Please design the piece that passes the torque from a gearmotor's shaft to a moulded wheel of glass-filled nylon.

The shaft has a 12 mm journal and steps down at a shoulder, our datum, to 10 mm with one flat that leaves 9 mm. This end is 20 mm long and has an M6 thread in its face. One M6 screw with a washer presses the wheel's 3.5 mm end wall and your part against the shoulder. The wheel's socket will be moulded to your outline, with 0.02 mm of clearance per side at its floor and 0.5° of draft that opens it toward its mouth; it has room for 30 mm across.

Torque is 4 N·m in steady running and 8 N·m at peak, in both directions. Keep the pressure on the nylon under 10 MPa. The wheel is taken off now and then, and works in wet grass. Volume is 40,000 a year, two per machine.

The shaft's flat is only 6 mm wide. At 8 N·m one half of it carries about 8,000 / 2 = 4,000 N on 3 × 20 mm, or 67 MPa on average, too much for nylon over years. So a steel piece takes the flat and spreads the load.

Outside it is a hexagon of 24 mm across flats with 1.5 mm corners. Six half faces of 6 × 20.5 mm share the torque with about 330 N each. If they bear over their whole length, that is 2.7 MPa on average and, as the pressure rises from nothing at the middle of a face, 5.4 MPa at the corners.

In a socket with 0.5° of draft they don't, and the pressure passes the limit of 10 MPa. To stay within it, each half face must bear on at least 2 × 330 / (6 × 10) = 11 mm of length. Over that length the socket opens by 11 × tan 0.5° = 0.1 mm, but at 10 MPa a 3 mm nylon wall gives only about 3 × 10 / 5,000 = 0.006 mm. A taper on the hub wouldn't surely help, as a moulded socket varies by more than that. So the wheel's designer is asked to give up the socket's draft and clearance, and to have the wheel's tool take the hub as an insert, on a D-shaped pin that fills its bore: with the nylon moulded round it, the socket bears on all 20.5 mm, and the corners stay at 5.4 MPa.

The section is the same over its whole length, so a press can form it on one level round a D-shaped rod, with no machining. Sintered stainless steel stands the wet. The bore has 0.08 mm of play, and the wheel slides on by hand. The hub is 20.5 mm long, 0.5 mm more than the shaft's end, so the screw clamps the wheel and not the shaft's face.

The model, in FreeCAD:

```python
"""Wheel hub. Its sides are straight, for a wheel that is to be moulded round it."""

import math
import FreeCAD as App
import Part
from FreeCAD import Vector

HUB_AF = 24
HUB_CORNER = 1.5
HUB_L = 20.5
HUB_PLAY = 0.08
SHAFT_END = 10
SHAFT_FLAT = 9


def regular(sides, radius):
    return [polar(radius, 360 * i / sides) for i in range(sides)]


def polar(radius, angle):
    return Vector(radius * math.cos(math.radians(angle)), radius * math.sin(math.radians(angle)), 0)


def bore(d, z0, z1):
    return Part.makeCylinder(d / 2, z1 - z0, Vector(0, 0, z0))


def d_shape(d, flat, z0, z1):
    """A round with one flat toward +x."""
    return bore(d, z0, z1).cut(Part.makeBox(d, d, z1 - z0 + 2, Vector(flat - d / 2, -d / 2, z0 - 1)))


corners = regular(6, HUB_AF / math.sqrt(3))
hub = Part.Face(Part.makePolygon(corners + corners[:1])).extrude(Vector(0, 0, HUB_L))
upright = [e for e in hub.Edges if abs(e.CenterOfMass.z - HUB_L / 2) < 0.001]
hub = hub.makeFillet(HUB_CORNER, upright)
hub = hub.cut(d_shape(SHAFT_END + HUB_PLAY, SHAFT_FLAT + HUB_PLAY, -1, HUB_L + 1))

result = hub
Part.show(result)
```
